The head shaft of a conveyor is slid in through a slot in each side wall. Afterwards the slot, and the open end of the bearing box outside it, must be closed against chips and fingers.

Measured in mm from the wall's head edge and its outer face:
- Side wall 3 thick; slot 34 high, open at the head edge.
- The bearing box starts at 127, symmetrical about the slot. It is 103 high and stands 43.5 out.
- A bar inside the wall bridges the slot. It offers one M6 thread at 41, on the slot's centreline.
- The outside of the wall should stay flush along the slot.
- It comes off monthly, for greasing the bearing, so one person must be able to remove it with a hand tool.
- No load beyond a push by hand.
- 400 a year, as one conveyor has two.

One piece can close both openings: a strip that fills the slot and then turns outward across the end of the box. A single screw then frees both for greasing.

It is laser-cut from 3 mm S235, the same thickness as the wall, so it lies flush. The strip is 33.4 high in the 34 slot, which leaves 0.3 above and below to slide it in through the paint. At 127 it bends outward through 90 degrees.

Only the narrow strip is bent. Beyond the bend, 3 out from the wall, the sheet widens to a cap 102 high that reaches 43.5 out. This covers the box's end but for a 3 mm slit along the wall, above and below the strip. A 6.6 hole at 41 takes the M6 screw. Both sides of the conveyor use the same piece, turned over.

The part in CadQuery (millimetres):

```python
"""Slot filler. A strip that fills the shaft's slot, bent out to cap the take-up box."""

import cadquery as cq

PLATE = 3
SHEET = 2
WIDTH = 597
SIDE_Y = WIDTH / 2 - SHEET  # outer face of a side plate
BOX_X = 127
BOX_H = 103
BOX_Y = 340
BOX_OUT = BOX_Y - SIDE_Y
SLOT_W = 34
FILLER_W, FILLER_CAP_H = SLOT_W - 0.6, BOX_H - 1
SPLICE_X = 41
M6_CLEAR = 6.6

strip = (
    cq.Workplane("XY")
    .moveTo(0, -PLATE)
    .lineTo(BOX_X - 2 * PLATE, -PLATE)
    .tangentArcPoint((2 * PLATE, 2 * PLATE))
    .lineTo(BOX_X, BOX_OUT)
    .lineTo(BOX_X - PLATE, BOX_OUT)
    .lineTo(BOX_X - PLATE, PLATE)
    .tangentArcPoint((-PLATE, -PLATE))
    .lineTo(0, 0)
    .close()
    .extrude(FILLER_W / 2, both=True)
)

cap = (
    cq.Workplane("YZ", origin=(BOX_X, 0, 0))
    .center((BOX_OUT + PLATE) / 2, 0)
    .rect(BOX_OUT - PLATE, FILLER_CAP_H)
    .extrude(-PLATE)
    .edges("|X")
    .fillet(PLATE)
)

splice_hole = cq.Workplane("XZ", origin=(SPLICE_X, 0, 0)).circle(M6_CLEAR / 2).extrude(PLATE)

result = strip.union(cap).cut(splice_hole)
```
